- Two of these, facing each other, grip the cord of a pool robot so that a pull never reaches the seal below.
- Cord: 9 mm, soft jacket, on the axis; pulled upward with up to 150 N.
- Socket round the pair, from the foot at z = 0: 16 mm across, narrowing evenly to 12.8 mm at z = 6. Its flat ceiling is at z = 6.2, with a 9.3 mm hole for the cord. Two screws draw the socket down over the pair.
- Two keys in the socket, 1.2 mm thick, lie in the plane between the halves.
- The foot rests on the gland's top, a narrow flat rim about 12 mm across round the cord's opening.
- The halves are laid round the cord from the side.
- Wet, chlorinated.
- 40,000 a year, two per robot.

The socket's cone presses the jaws into the cord as its screws draw it down, so I let the socket do the clamping. Its sides slope 14.9 degrees. With friction of 0.25 on the cone, 150 N upward would give 150 / tan(14.9° + 14°) = 270 N of squeeze if the jaws were free to rise. They aren't: the ceiling stops them after 0.2 mm, when each has closed by only 0.06 mm, so I can't count on that squeeze. Even with it, a smooth bore would need a friction of 0.55 on the jacket, which I don't trust when wet. Hence three saw teeth that reach 0.6 mm into the cord, their steeper faces turned against the pull.

The teeth have to carry the load. On their faces, 42 mm² in all, 150 N comes to 3.6 N/mm², and that alone doesn't show that a soft, wet jacket won't slip past them. Before the mould is cut, a wet length of the cord must be pulled with 150 N in jaws and socket of these sizes. If it creeps, the teeth must be made 0.9 mm deep, which also steepens their faces.

The outside matches the socket's cone. Each split face stands 0.8 mm back from the middle, which leaves a 1.6 mm gap: room for the keys and for the 0.06 mm that each jaw can still close.

Glass-filled PP keeps the teeth firm in pool water. The half-cone moulds simply, parted at its split face, with the core forming the teeth.

The model, in CadQuery:

```python
"""Cord jaw. Half a cone about X, with saw teeth that bite into the cord's jacket.

X runs up the cord, from the gland's top at x = 0: it is the brief's z.
"""

import math
import cadquery as cq

RIB_DRAFT = 0.6
CORD_D = 9
JAW_R, JAW_TOP_R, JAW_H, JAW_GAP, JAW_BITE, JAW_TEETH = 8, 6.4, 6, 1.6, 0.6, 3  # two toothed jaws grip the cord in a conical socket


def tan(angle):
    return math.tan(math.radians(angle))


def block(x0, x1, y0, y1, tip, root, draft=RIB_DRAFT):
    """A block of this size at its tip, which grows by its draft toward root."""
    height = tip - root
    grow = height * tan(draft)
    return (
        cq.Workplane("XY", origin=((x0 + x1) / 2, (y0 + y1) / 2, root))
        .rect(x1 - x0 + 2 * grow, y1 - y0 + 2 * grow)
        .extrude(height, taper=draft)
    )


def turned(*points):
    """A section (x, r) turned about X."""
    return cq.Workplane("XY").polyline(points).close().revolve(360, (0, 0), (1, 0))


r, pitch = CORD_D / 2, (JAW_H - 0.6) / JAW_TEETH
teeth = [p for k in range(JAW_TEETH) for p in ((k * pitch + 0.6, r - JAW_BITE), ((k + 1) * pitch - 0.2, r), ((k + 1) * pitch, r))]

jaw = (
    turned((0, 0), (0, JAW_R), (JAW_H, JAW_TOP_R), (JAW_H, 0))
    .cut(turned((0, 0), (0, r - JAW_BITE), *teeth, (JAW_H, r), (JAW_H, 0)))
    .intersect(block(0.15, JAW_H - 0.1, -10, 10, JAW_R + 0.4, JAW_GAP / 2))
)

result = jaw
```
